Two side plates clasp each gearbox of a motion platform and join it to the base's walls. Design the left one; 180 a year. Datum: the gearbox's output shaft, x outward, y from the gearbox's middle, z up.

- Gearbox side: y = 65; the motor flange, at x = −159 to −147 and z = −67 to 67, reaches y = 67. The 50 mm output hub ends at y = 70, and a 40 mm sleeve runs on outward.
- Cranks, with their bolts' ends, sweep beyond y = 78.
- Base plate top: z = −138. M8 bolts rise from it at x = −96 and 26, y = 51, through spacers under the gearbox. Their nuts, at z = −91, need a spanner from the side.
- Gearbox front: x = 59, M8 thread at y = 56.5, z = −75.
- Wall end: a face at 60° to the gearbox's side, starting at (−201, 109). M8 nuts 12 mm along it at z = −80, 36 and 152, and 26 mm along at −22 and 94.
- A 4 mm cover falls outward at 55° from (−162, 169), with M6 screws 31, 71 and 111 mm down, y = 55.5.
- Load: 380 N m in the plate's plane.

Four neighbours meet this plate at four angles, so it is a flat web with four flanges: 5 mm S235, laser-cut and folded. The web lies at y = 69 to 74, 4 mm off the gearbox's side, 2 mm off its motor flange and 4 mm inside the cranks' bolts.

The sole folds in under the spacers, the nose in front of the gearbox, and a lip under the cover. The wing folds out by 60° onto the wall's end. The lip gets clinch nuts: their 4.9 mm of thread is no longer than the plate's own would be, but it is hardened, and stronger than one cut in S235.

Above z = −31 the web is cut away round the shaft, 6 mm clear of its hub. Two openings beside the foot bolts let a spanner in.

The depth of the web makes 380 N m easy. The weak point is the inner end of the sole, where the load turns the corner. A 5 mm wide relief with a rounded root goes there. I still estimate 227 MPa against a yield of 235, so this must be tested. Holes near the bends are drilled after folding.

The part in build123d (millimetres):

```python
"""Left cheek."""

import functools
import math
from build123d import *

COS30 = math.cos(math.radians(30))
SHAFT_R, SHAFT_Z = 564, 253
SHEET = 4
CLEAR = {3: 3.4, 4: 4.5, 5: 5.5, 6: 6.6, 8: 9, 10: 11}
CLINCH = {5: (6.4, 0.9, 8.7, 2), 6: (8.7, 0.9, 11, 4), 8: (10.5, 2.2, 12.7, 5.5)}  # self-clinching nuts: hole, shank, body, height
CLINCH_HOLE = {d: size[0] for d, size in CLINCH.items()}
PANEL_D, PANEL_HALF, PANEL_LOW, PANEL_HIGH = 276, 260, 160, 418
PANEL_MID = (PANEL_LOW + PANEL_HIGH) / 2
TAB_ANGLE = 30
TAB_BOLTS = [(26 if k % 2 else 12, 58 * k) for k in range(-2, 3)]  # from the panel's corner, and up
DECK_TOP = PANEL_HIGH + SHEET
KNEE_R = 402
SLOPE = 55
SLOPE_SCREWS, SLOPE_SCREW_Y = (31, 71, 111), 55.5
CHEEK_T = 5  # the cheeks carry the base between the feet
CHEEK_Y, CHEEK_FOOT, CHEEK_NOSE = 74, -138, (-103, -31)
CHEEK_RELIEF, CHEEK_RELIEF_DEPTH, CHEEK_RELIEF_R = 5, 3, 2.4  # the depth counts from the start of the bend
CHEEK_SOLE, CHEEK_LIP = (-162, 40), (21, 123)  # along the bottom flange, and down the slope
FOOT_BOLTS_X, FOOT_BOLT_Y = (-96, 26), 51
CASE_NOSE = 59
NOSE_HOLE_Y, NOSE_HOLES = 56.5, (47, -75)


def across(x, y):
    """Takes a point from a wall's frame to the gearbox's, or back; both start in the platform's middle, with x outward and y toward the other."""
    return x / 2 + y * COS30, x * COS30 - y / 2


def turned(point, angle):
    c, s = math.cos(math.radians(angle)), math.sin(math.radians(angle))
    return (point[0] * c - point[1] * s, point[0] * s + point[1] * c, *point[2:])


def down_slope(s, depth=0):
    """A point of the corner cover's slope, as x and height from the output shaft."""
    x, y = turned((s, -depth), -SLOPE)
    return KNEE_R - SHAFT_R + x, DECK_TOP - SHAFT_Z + y


def setback(radius, angle):
    return radius * math.tan(math.radians(angle / 2))


def outline(corners, radius=0):
    """A sketch through corners (x, y) or (x, y, radius)."""
    with BuildSketch() as sketch:
        Polygon(*[c[:2] for c in corners], align=None)
        for x, y, *own in corners:
            if r := own[0] if own else radius:
                fillet(sketch.vertices().sort_by_distance((x, y, 0))[0], r)
    return sketch.sketch


def drill(places, d):
    """Round holes in the sketch being drawn."""
    with Locations(*places):
        Circle(d / 2, mode=Mode.SUBTRACT)


def fold(sheet, origin, outward, span, t, angle):
    """Adds a bend at a sheet's edge and gives the flange's plane, with y leading away from the bend; a positive angle folds toward +z."""
    edge = sheet.location * Location((*origin, 0), (0, 0, outward - 90))
    pivot = Pos(0, 0, 2 * t if angle > 0 else -t)
    axis = Plane(edge * pivot)
    section = edge * (Plane.XZ * outline([(span[0], 0), (span[1], 0), (span[1], t), (span[0], t)]))
    revolve(section, Axis(axis.origin, axis.x_dir * math.copysign(1, angle)), abs(angle))
    return Plane(edge * pivot * Rot(angle, 0, 0) * pivot.inverse())


def lip(x0, x1, length, radius=3):
    return outline([(x0, 0), (x1, 0), (x1, length, radius), (x0, length, radius)])


@functools.cache
def make_left_cheek():
    """Origin on the output shaft, in the web's outer face (the brief's y = 74); here x is outward, y up and z in toward the gearbox. Sole, nose and lip fold in round the gearbox; the wing folds out onto the wall's end."""
    wing_angle = 90 - TAB_ANGLE
    corner_r, corner_y = across(PANEL_D, PANEL_HALF)
    run = (corner_y + CHEEK_T / 2 - CHEEK_Y) / COS30
    back = corner_r + CHEEK_T * COS30 + run / 2 - SHAFT_R + setback(CHEEK_T, wing_angle)
    wing = run - setback(CHEEK_T, wing_angle)
    top, sole, nose = PANEL_HIGH - 1 - SHAFT_Z, CHEEK_FOOT + 2 * CHEEK_T, CASE_NOSE - CHEEK_T
    (s0, s1), edge, root = CHEEK_LIP, SHEET + 1, SHEET + 2 * CHEEK_T
    wide, deep, r = CHEEK_RELIEF, CHEEK_RELIEF_DEPTH, CHEEK_RELIEF_R
    corners = [(back, CHEEK_FOOT), (CHEEK_SOLE[0] - wide, CHEEK_FOOT), (CHEEK_SOLE[0] - wide, sole + deep, r), (CHEEK_SOLE[0], sole + deep, r), (CHEEK_SOLE[0], sole),
               (CHEEK_SOLE[1], sole), (nose, CHEEK_NOSE[0]), (nose, CHEEK_NOSE[1]), (-22, CHEEK_NOSE[1], 15),
               down_slope(s1 + wide, edge), (*down_slope(s1 + wide, root + deep), r), (*down_slope(s1, root + deep), r), down_slope(s1, root), down_slope(s0, root),
               (*down_slope(s0, root + deep), r), (*down_slope(s0 - wide, root + deep), r), down_slope(s0 - wide, edge), (back + 8, top), (back, top)]
    flat = CHEEK_Y - 2 * CHEEK_T
    with BuildPart() as part:
        with BuildSketch():
            add(outline(corners))
            add(outline([(-149, -33), (-87, -33), (-106, -2), (-149, -2)], 5), mode=Mode.SUBTRACT)
            with Locations((-139, -78)):
                SlotOverall(50, 17, rotation=90, mode=Mode.SUBTRACT)
            for x, half in zip(FOOT_BOLTS_X, (20, 15)):  # a spanner reaches the gearbox's nuts here
                add(outline([(x - half, -97, 4), (x + half, -97, 4), (x + half, -59, 10), (x - half, -59, 10)]), mode=Mode.SUBTRACT)
        extrude(amount=CHEEK_T)
        with BuildSketch(fold(Plane.XY, (0, sole), -90, (-CHEEK_SOLE[1], -CHEEK_SOLE[0]), CHEEK_T, 90)):
            add(lip(-CHEEK_SOLE[1], -CHEEK_SOLE[0], 28))
            drill([(-x, flat - FOOT_BOLT_Y) for x in FOOT_BOLTS_X], CLEAR[8])
        extrude(amount=CHEEK_T)
        with BuildSketch(fold(Plane.XY, (nose, 0), 0, (-CHEEK_NOSE[1], -CHEEK_NOSE[0]), CHEEK_T, 90)):
            add(lip(-CHEEK_NOSE[1], -CHEEK_NOSE[0], 24, 5))
            drill([(-NOSE_HOLES[1], flat - NOSE_HOLE_Y)], CLEAR[8])
        extrude(amount=CHEEK_T)
        with BuildSketch(fold(Plane.XY, down_slope(0, root), 90 - SLOPE, CHEEK_LIP, CHEEK_T, 90)):
            add(lip(s0, s1, 19))
            drill([(s, flat - SLOPE_SCREW_Y) for s in SLOPE_SCREWS], CLINCH_HOLE[6])
        extrude(amount=CHEEK_T)
        with BuildSketch(fold(Plane.XY, (back, 0), 180, (CHEEK_FOOT, top), CHEEK_T, -wing_angle)):
            add(outline([(CHEEK_FOOT, 0), (top, 0), (top, wing + 1, 3), (PANEL_LOW - 4 - SHAFT_Z, wing + 1, 3), (CHEEK_FOOT, 19, 3)]))
            drill([(PANEL_MID + up - SHAFT_Z, wing - along) for along, up in TAB_BOLTS], CLEAR[8])
        extrude(amount=CHEEK_T)
    return part.part


result = make_left_cheek()
```
